- Takes every line between a gantry and its control cabinet. Cabinet lines enter at the rear; gantry lines leave at the front.
- Front: eight M12 sockets, three M12 air unions, one M25 gland. Rear: eight M12 inlets, three air unions, one more M12 inlet. M12 bodies have hexagons 16 across flats.
- Three M4 earth studs, each for one wire, in good contact with the metal.
- Inside: a circuit board, 90 x 56, on four M3 spacers at 82 x 48, centred 40 to the right of the datum.
- Datum: the centre of its place on the table. M4 threads lie 80 to the left and right.
- Room on the table: 250 wide, 110 deep.
- A separate lid closes whatever stays open.
- Motor supply of 220 V inside; plugs are pushed and pulled by hand.
- 25 a year.

Only the front and rear need connectors, so the box is a U: a floor and two walls, 180 long, 90 deep and 64 high. Two bends make it from laser-cut 5052-H32. Top and ends stay open for wiring.

The sheet is 3.04 thick. It backs up the plugs, and it gives the board's M3 spacers six turns of thread in the floor.

The M12 holes are 12.4 across, in rows 22 and 46 above the table, 22 apart. A 16 mm hexagon is 18.5 over its corners, so 3.5 remains for turning it. The lower row's nuts stay clear of the bend.

Each motor and air inlet sits straight behind its outlet, so the inner leads are short and easy to follow. The gland has the right end of the front wall to itself.

The earth studs stand in a column at the right of the rear wall. The metal round them is masked before anodising, because the coating insulates.

CAD program (build123d, mm):

```python
"""Connector box."""

from build123d import *

def grid(xs, ys, zs):
    """Every point with one of these x, y and z."""
    xs, ys, zs = (v if isinstance(v, (tuple, list)) else [v] for v in (xs, ys, zs))
    return [(x, y, z) for x in xs for y in ys for z in zs]


def pair(apart, middle=0):
    return middle - apart / 2, middle + apart / 2


UP = (0, 0, 1)
DOWN = (0, 0, -1)
BACK = (0, 1, 0)
FRONT = (0, -1, 0)
CLEAR = {3: 3.4, 4: 4.5, 5: 5.5, 6: 6.6, 8: 9}  # ISO 273 medium
BRACKET_SHEET = 3.04
BOX = (180, 90, 64)
BOX_SCREWS = grid(pair(160), 0, 0)
SOCKET, SOCKETS = 12, grid((-72, -50, -28, -6), -BOX[1] / 2, (46, 22))  # M12 x 1, IEC 61076-2
PANEL_PLAY = 0.4
BULKHEADS = grid((16, 38), -BOX[1] / 2, 46) + grid(16, -BOX[1] / 2, 22)
GLAND, GLAND_AT = 25, (66, -BOX[1] / 2, 34)
BOX_EARTHS = grid(79, BOX[1] / 2, (52, 36, 20))
INLETS, AIR_INLETS = ([(x, -y, z) for x, y, z in spots] for spots in (SOCKETS, BULKHEADS))
SENSOR_INLET = (60, BOX[1] / 2, 46)
BOARD_AT = (40, 0)
BOARD_HOLES = grid(pair(82), pair(48), 0)
HANGING = (Align.CENTER, Align.CENTER, Align.MAX)
CUT = Mode.SUBTRACT


def outline(plane, corners):
    """A sketch through corners (u, v) or (u, v, radius)."""
    with BuildSketch(plane) as sketch:
        with BuildLine():
            Polyline(*[corner[:2] for corner in corners], close=True)
        make_face()
        for u, v, radius in (corner for corner in corners if len(corner) == 3):
            fillet(sketch.vertices().sort_by_distance((u, v, 0))[0], radius)
    return sketch.sketch


def prism(plane, corners, length, mode=Mode.ADD):
    extrude(outline(plane, corners), length, dir=plane.z_dir, mode=mode)


def hole(spots, out, d, depth):
    """Holes into the face that looks toward out."""
    with Locations(*[Plane(spot, z_dir=out) for spot in spots]):
        Cylinder(d / 2, depth, align=HANGING, mode=CUT)


def folded(fold, xs):
    """Bent sheet along x. fold: its thickness and the corners (y, z) of its middle; the inside radius is one thickness."""
    thickness, middle = fold
    points = [Vector(p) for p in middle]
    ways = [(b - a).normalized() for a, b in zip(points, points[1:])]
    sides = {1: [], -1: []}
    for point, before, after in zip(points, ways[:1] + ways, ways + ways[-1:]):
        turn = round(before.cross(after).Z)
        across = Vector(UP).cross(before + after if turn else after) * (thickness / 2)
        for side, corners in sides.items():
            corner = point + across * side
            corners.append((corner.X, corner.Y, thickness * (1 if turn == side else 2)) if turn else (corner.X, corner.Y))
    prism(Plane.YZ.offset(xs[0]), sides[1] + sides[-1][::-1], xs[1] - xs[0])


def shifted(spots, by):
    return [Vector(spot) + Vector(by) for spot in spots]


BOX_WALL = (BOX[1] - BRACKET_SHEET) / 2
BOX_FOLD = BRACKET_SHEET, [(-BOX_WALL, BOX[2]), (-BOX_WALL, BRACKET_SHEET / 2), (BOX_WALL, BRACKET_SHEET / 2), (BOX_WALL, BOX[2])]

with BuildPart() as box:
    folded(BOX_FOLD, pair(BOX[0]))
    hole(SOCKETS + BULKHEADS, FRONT, SOCKET + PANEL_PLAY, BRACKET_SHEET)
    hole([GLAND_AT], FRONT, GLAND + PANEL_PLAY, BRACKET_SHEET)
    hole([*INLETS, *AIR_INLETS, SENSOR_INLET], BACK, SOCKET + PANEL_PLAY, BRACKET_SHEET)
    hole(BOX_EARTHS, BACK, CLEAR[4], BRACKET_SHEET)
    hole(BOX_SCREWS, DOWN, CLEAR[4], BRACKET_SHEET)
    hole(shifted(BOARD_HOLES, BOARD_AT), DOWN, 3, BRACKET_SHEET)

result = box.part
```
